We need the plain bearing for the tilt joints of a glass-handling head. Each joint is a steel boss, 123 mm long and bored 38 mm, between two fork plates whose inner faces are 128.6 mm apart. One bearing goes in each end of the boss, with grease between them. The pin is 29.95 mm.

The fork plates are bored before they are assembled, so their holes may be up to 0.2 mm out of line. The joint bears up to 100 kN and turns slowly, through 140° at most. The boss must not rub on the fork plates. There are four such joints in a machine, which makes 320 bearings a year.

Slow turning under high load suits phosphor bronze on grease. The bush is turned from bar, 30 mm long, so half of the 100 kN gives 50,000 / (30 × 30) = 56 MPa.

Outside it measures 38.08 mm, a 0.08 press fit in the boss. Pressing closes the bore by about as much, so it is turned to 30.28 and ends near 30.2. The 0.25 mm left round the pin takes up fork holes that don't quite line up; the price is a little play in the joint.

A flange 46 mm across and 2 mm thick keeps steel off steel at the boss's end. Of the 2.8 mm between boss and plate it leaves 0.8 for side play. The outer edge has a 0.6 mm chamfer to start the pressing, and the bore a 0.5 mm one at the flange to lead the pin in.

CAD program (build123d, mm):

```python
"""Link bush."""

import math
from build123d import *

JIG = 0.2  # more room for a pin whose plates are bored before welding: the jig holds them in line within it. Seats of bushes and bearings are bored after welding
PRESS = 0.08  # a bush's interference; its bore is turned larger by as much, and closes as it goes in
PIN_D = 30
BUSH_D = 38
BUSH_L = 30
FLANGE_T = 2


def joined(points):
    """A face from a ring of corners, each one point or the three points of an arc."""
    edges = []
    for here, then in zip(points, points[1:] + points[:1]):
        if len(here) == 3:
            edges.append(Edge.make_three_point_arc(*here))
        if math.dist(here[-1], then[0]) > 1e-6:
            edges.append(Edge.make_line(here[-1], then[0]))
    face = Face(Wire(edges))
    return face if face.normal_at().Z > 0 else -face


def outline(*corners):
    """A face through corners (x, y), or (x, y, r): rounded by r, or chamfered by -r."""
    points = []
    for before, here, after in zip(corners[-1:] + corners, corners, corners[1:] + corners[:1]):
        p, r = Vector(*here[:2]), here[2] if len(here) > 2 else 0
        a, b = ((Vector(*q[:2]) - p).normalized() for q in (before, after))
        half = math.radians(a.get_angle(b)) / 2
        if r > 0:
            ring = [[p + a * (r / math.tan(half)), p + (a + b).normalized() * (r / math.sin(half) - r), p + b * (r / math.tan(half))]]
        else:
            ring = [[p - a * r], [p - b * r]] if r else [[p]]
        points += [[(v.X, v.Y) for v in corner] for corner in ring]
    return joined(points)


def profile(*corners):
    """Half a section (r, z) to revolve about z."""
    return Plane.XZ * outline(*corners)


inside = PIN_D
outside = BUSH_D
length = BUSH_L
room = JIG

r, inside = (outside + PRESS) / 2, inside + PRESS + room
with BuildPart() as part:
    revolve(profile((inside / 2, -length), (r, -length, -0.6), (r, 0), (outside / 2 + 4, 0), (outside / 2 + 4, FLANGE_T), (inside / 2, FLANGE_T, -0.5)), Axis.Z)

result = part.part
```
